Please design the fixed end stop for the base joint of a robot arm. A lug on the turret swings round and meets it at either end of travel.

Datum: the joint's axis at floor level; the stop stands behind it. Its seat on the iron base is 145 high, with two M16 threads 227 behind the axis and 34 to each side, and a Ø16 dowel bore between them, 16 deep. In front of the seat the round base and drive reach a radius of 197. Behind it stands the base's cast box: its front is 250 behind the axis up to about the seat's height, and slopes back from there to 275 at its top, 175 high.

Two bought buffers, Ø44 × 40 with M12 screws, point sideways from the stop. Their axis is 248 behind the joint and 238 high, and their free faces must stand 56 from the centre plane.

The drive can press with 4900 N m. In a worse crash the stop should bend before the base's threads fail. The turret sweeps a radius of 208 above a height of 262; stay below 320. 200 a year.

At a radius of 248, the drive presses with 4900 / 0.248 = 20 kN. The upright is 32 thick, because 56 less the 40 buffer leaves 16 on each side.

Just above the foot it is about 53 wide, and the buffer's lever there is 58. So 20 kN gives 20,000 × 58 / (53 × 32² / 6) = 128 MPa, below the 215 of S235 in this thickness. It bends fully at about 50 kN. The far M16 screw then sees 50 to 60 kN, well below its preload, so the upright gives first and the block is replaced.

The foot is 104 wide and 30 thick, for two M16 screws and the dowel, which takes the side load. Above it the upright widens outward to 68, to back the whole buffer, and its inner face stays 4 clear of the turret. One M12 thread runs right through for both buffers.

The foot's lower rear edge has an 8 × 45° chamfer. The foot's back is at 250, so a square edge would have no gap to the box's cast front at the seat, and a casting that is 1 mm out would keep the block off its holes. The chamfer leaves over 3 to the box's slope, enough for a casting that is 2 mm out both forward and upward.

It is milled from flat bar on both sides, drilled, tumbled and painted. Mild steel bends without snapping.

The model, in CadQuery:

```python
"""J1 stop block."""

import math
import cadquery as cq

CLEARANCE = {4: 4.5, 5: 5.5, 6: 6.6, 8: 9, 10: 11, 12: 13.5, 16: 17.5}
DRILL_POINT = 140
SIDES = (-1, 1)

STOP_SEAT = 145
STOP_HALF, STOP_TOP, STOP_BUFFER_AT = 16, 280, (-248, 238)  # the upright bends at about 50 kN, before its screws or the reducer give, and is renewed after a crash
STOP_FOOT_HALF, STOP_FOOT_TOP, STOP_ROOT = 52, 175, 5
STOP_RELIEF = 8  # chamfer of the foot's lower rear edge, which keeps it off the box's cast front
# corners in (x, z); a third figure rounds that corner
STOP_OUTLINE = [(-250, STOP_SEAT + STOP_RELIEF), (STOP_RELIEF - 250, STOP_SEAT), (-203, STOP_SEAT), (-203, 200, 12), (-212, 215, 12), (-212, STOP_TOP, 4), (-280, STOP_TOP, 8), (-280, 200, 8), (-250, STOP_FOOT_TOP, 12)]
STOP_X, STOP_SCREW_Y, STOP_PIN = -227, 34, (16, 32)
BUFFER_THREAD = 12

# side profile, across the full width of the foot
block = (
    cq.Workplane("XZ")
    .polyline([p[:2] for p in STOP_OUTLINE])
    .close()
    .extrude(STOP_FOOT_HALF, both=True)
)
for x, z, radius in [p for p in STOP_OUTLINE if len(p) > 2]:
    block = block.edges("|Y").edges(cq.selectors.NearestToPointSelector((x, 0, z))).fillet(radius)

# the foot and the narrower upright, seen along X
tee = (
    cq.Workplane("YZ", origin=(STOP_X, 0, 0))
    .polyline([
        (-STOP_FOOT_HALF, STOP_SEAT),
        (STOP_FOOT_HALF, STOP_SEAT),
        (STOP_FOOT_HALF, STOP_FOOT_TOP),
        (STOP_HALF, STOP_FOOT_TOP),
        (STOP_HALF, STOP_TOP),
        (-STOP_HALF, STOP_TOP),
        (-STOP_HALF, STOP_FOOT_TOP),
        (-STOP_FOOT_HALF, STOP_FOOT_TOP),
    ])
    .close()
    .extrude(STOP_TOP, both=True)
)
for s in SIDES:
    root = cq.selectors.NearestToPointSelector((STOP_X, s * STOP_HALF, STOP_FOOT_TOP))
    tee = tee.edges("|X").edges(root).fillet(STOP_ROOT)
block = block.intersect(tee)

# base screws
block = (
    block.copyWorkplane(cq.Workplane("XY", origin=(0, 0, STOP_FOOT_TOP)))
    .pushPoints([(STOP_X, s * STOP_SCREW_Y) for s in SIDES])
    .hole(CLEARANCE[16])
)

# buffer thread, through the upright
block = (
    block.copyWorkplane(cq.Workplane("XZ", origin=(0, -STOP_HALF, 0)))
    .pushPoints([STOP_BUFFER_AT])
    .hole(BUFFER_THREAD)
)

# blind dowel hole in the seat, with its drill point
pin_radius, pin_depth = STOP_PIN[0] / 2, STOP_PIN[1] / 2 + 1
pin_point = pin_radius / math.tan(math.radians(DRILL_POINT / 2))
pin = (
    cq.Workplane("XZ", origin=(STOP_X, 0, STOP_SEAT))
    .polyline([(0, -1.5), (pin_radius, -1.5), (pin_radius, pin_depth), (0, pin_depth + pin_point)])
    .close()
    .revolve(360, (0, 0, 0), (0, 1, 0))
)

result = block.cut(pin)
```
